Background: the outer ring of a robot wrist's crossed roller bearing rests on a shoulder in an aluminium housing. This part holds it from the other side.

Requirements, measured outward from the bearing's free face:
- The bearing's outer ring is 76 mm outside and 67.4 mm inside
- Housing bore beyond the bearing: 78 mm, with a groove 79.2 mm across from 0 to 0.8
- A shaft seal fills the bore from 0.8 onward
- To get there, the part must pass over a fixed rim 71.8 mm across
- The bearing may have no end play, although bearing widths and grooves vary
- Axial load about 300 N, either way
- 400 a year

No end play means that the thickness must suit each wrist. So this is a flat ring, laser cut from spring steel, then ground in steps of 0.02 mm round 0.8 mm and picked at assembly. The lugs of a standard circlip reach inward and would not pass the 71.8 mm rim, so the ring is plain and has only a gap.

It is 79.2 mm outside and 3 mm wide. In the groove it covers the bearing's ring by (76 − 73.2) / 2 = 1.4 mm. To enter the 78 mm bore its circumference must shrink by π x 1.2 = 3.8 mm; the 8 mm gap allows that. Closed, it is 72 mm inside and just passes the 71.8 mm rim.

The groove's 0.6 mm step carries the load on about 140 mm², so 300 N press on the aluminium with 2 MPa.

With the groove as it is, the ring can't take up the end play of every bearing. The groove starts level with the bearing's face: if a bearing lies 0.1 mm deeper, the ring stops on the groove's inner wall and leaves 0.1 mm of play, and a ring thicker than 0.8 mm doesn't go in. So the housing's designer is asked to widen the groove inward by 0.2 mm before the housing is made, so that it runs from −0.2 to 0.8. The bearing that lies 0.1 mm deeper then gets a ring of 0.8 + 0.1 = 0.9 mm, which goes in and reaches it. This takes at most 0.2 mm off the length of the bearing's seat, and the outer wall, which carries the load, stays where it is. The ring changes only in thickness; the model below has it at 0.8 mm.

The model, in CadQuery:

```python
"""Bend snap ring."""

import cadquery as cq

BEND_SNAP = (79.2, 3, 0.8, 8)


def split_ring(od, width, t, gap):
    ring = cq.Workplane("XY").circle(od / 2).circle(od / 2 - width).extrude(t)
    slot = cq.Workplane("XY").center(-od / 2, 0).rect(od, gap).extrude(t)
    return ring.cut(slot)


def make_bend_snap_ring():
    """Ground in steps of 0.02, and picked so that the roller bearing's outer ring has no end play."""
    return split_ring(*BEND_SNAP)


result = make_bend_snap_ring()
```
